Customers lay hoses of their own along a robot's upper arm and need fixed points to strap them to with cable ties. Each point sits on a milled flat, 57 × 16 mm, with two M5 threads 40 mm apart on its long middle line. The screw heads are 8.5 mm across. A tie must pass under it, and a swinging hose may pull on it with about 20 N. The place is splashed with coolant. Two go on every robot, 800 a year.

What is wanted is a low bridge that a tie can be threaded through. I take a strip of DC01, 1.5 mm thick and 14 mm wide, and bend it four times by 60° into a flat-topped arch. It leaves 6.6 mm of height beneath, and the sloping sides keep it low and free of upright edges.

A pull of 20 N in the middle of the 25 mm span bends the strip with 20 × 25 / 4 = 125 N mm, or 24 MPa, so it can be this thin. The feet are 14 mm long and leave the screw heads 3 mm clear of the bends. At 52.8 mm overall the clip lies wholly on its flat, and its corners are rounded by 6 mm.

It is laser-cut, formed over a mandrel and zinc plated.

CAD program (FreeCAD, mm):

```python
"""Tie clip."""

import math
import FreeCAD as App
import Part
from FreeCAD import Vector

CLEAR = {3: 3.4, 4: 4.5, 5: 5.5, 6: 6.6, 8: 9, 10: 11, 12: 13.5}

CLIP_SCREWS = [(0, 20), (0, -20)]

thickness = 1.5
width = 14
steps = [14, (60, 1.5), 5, (-60, 1.5), 12, (-60, 1.5), 5, (60, 1.5), 14]
span = 2 * CLIP_SCREWS[0][1]
screw = 5


def polar(r, angle, at):
    return at + Vector(r * math.cos(math.radians(angle)), 0, r * math.sin(math.radians(angle)))


def strip_edges():
    """Underside and top of the strip, seen from the side, from its first foot's end."""
    at, heading, sides = Vector(0, 0, 0), 0, ([], [])
    for step in steps:
        if isinstance(step, tuple):
            angle, way = step[0], math.copysign(90, step[0])
            r = step[1] + thickness * (angle > 0)
            centre = polar(r, heading + way, at)
            for side, radius in zip(sides, (r, r - math.copysign(thickness, angle))):
                points = [polar(radius, heading - way + angle * t, centre) for t in (0, 0.5, 1)]
                side.append(Part.Arc(*points).toShape())
            at, heading = polar(r, heading - way + angle, centre), heading + angle
        else:
            end = polar(step, heading, at)
            for side, lift in zip(sides, (0, thickness)):
                side.append(Part.LineSegment(polar(lift, heading + 90, at), polar(lift, heading + 90, end)).toShape())
            at = end
    first, last = [Part.LineSegment(Vector(x, 0, 0), Vector(x, 0, thickness)).toShape() for x in (0, at.x)]
    return [*sides[0], last, *reversed(sides[1]), first], at.x


edges, length = strip_edges()
profile = Part.Face(Part.Wire(edges))
profile.translate(Vector(-length / 2, width / 2, 0))
part = profile.extrude(Vector(0, -width, 0))

# Rounded corners of the feet
corners = [
    e for e in part.Edges
    if abs(abs(e.CenterOfMass.x) - length / 2) < 1e-3 and abs(abs(e.CenterOfMass.y) - width / 2) < 1e-3
]
part = part.makeFillet(6, corners)

# Screw holes
holes = [Part.makeCylinder(CLEAR[screw] / 2, thickness + 2, Vector(x, 0, -1)) for x in (span / 2, -span / 2)]
part = part.cut(holes)

result = part
Part.show(result)
```
